Each leg of an exoskeleton swings sideways on a pin that runs fore and aft through a fork in the pelvis beam. Please design that pin; we use four a year.

Take z = 0 at the middle of the fork's gap, forward positive. The rear cheek spans −30 to −17 mm and the front cheek 17 to 23 mm, both bored 10 mm. Between them the leg's knuckle turns on two composite bushes of 10 mm bore, centred at ±10.9 mm. An M5 set screw comes up through the rear cheek at z = −23.5 and is there to hold the pin.

Neither end may stand proud, as the wearer's back is in front and wiring behind. The leg swings ±10°. In the design case it puts 91 N m across the pin's axis. The air is dry, but sweat reaches the joint. The pin must come out for service.

Sweat and a composite bush call for a smooth stainless pin. 303 turns cleanly, and the pin is finished in the lathe from bar.

It is 53 mm long, flush with both cheeks, and 9.97 mm in diameter, so it slides through all the bores by hand. Both ends have a 0.5 mm chamfer to lead it in.

The set screw gets a groove 5.5 mm wide, turned down to 9 mm. Because it runs all round, the pin can go in at any angle, and the screw's burr stays below the surface, so the pin still comes out.

The cheeks' middles are 43.5 mm apart, so each takes 91 / 0.0435 = 2.1 kN. With a 12.6 mm lever to the rear bush, that is 26 N m, or about 270 MPa in the full section. This is above the yield of annealed 303, so the bar should be cold-drawn. The groove lies inside the cheek, where bending is small.

CAD program (build123d, mm):

```python
"""Hinge pin."""

from build123d import *

LEAD_IN = 0.5
SPIGOT_PLAY = 0.03


def both(value):
    return -value, value


HINGE_D = 10
BEAM_BACK = -30
BEAM_FRONT = 23
BEAM_GAP = 34
HINGE_GROOVE_D = 9
HINGE_GROOVE_W = 5.5
HINGE_GROOVE_Z = (BEAM_BACK - BEAM_GAP / 2) / 2


def half_section(*corners):
    """Half the section of a round piece, from corners (diameter, z), (diameter, z, chamfer) or (diameter, z, radius, fillet)."""
    with BuildSketch(Plane.XZ) as section:
        with BuildLine():
            Polyline(*[(d / 2, z) for d, z, *_ in corners], close=True)
        make_face()
        for d, z, size, *round_off in (corner for corner in corners if len(corner) > 2):
            (fillet if round_off else chamfer)(section.vertices().sort_by_distance((d / 2, z))[0], size)
    return section.sketch


HINGE_SECTION = [(0, BEAM_BACK), (HINGE_D - SPIGOT_PLAY, BEAM_BACK, LEAD_IN), (HINGE_D - SPIGOT_PLAY, BEAM_FRONT, LEAD_IN), (0, BEAM_FRONT)]
HINGE_GROOVE = [HINGE_GROOVE_Z + side for side in both(HINGE_GROOVE_W / 2)]

near, far = HINGE_GROOVE
with BuildPart() as pin:
    revolve(half_section(*HINGE_SECTION))
    revolve(half_section((HINGE_GROOVE_D, near), (HINGE_D, near), (HINGE_D, far), (HINGE_GROOVE_D, far)), mode=Mode.SUBTRACT)

result = pin.part
```
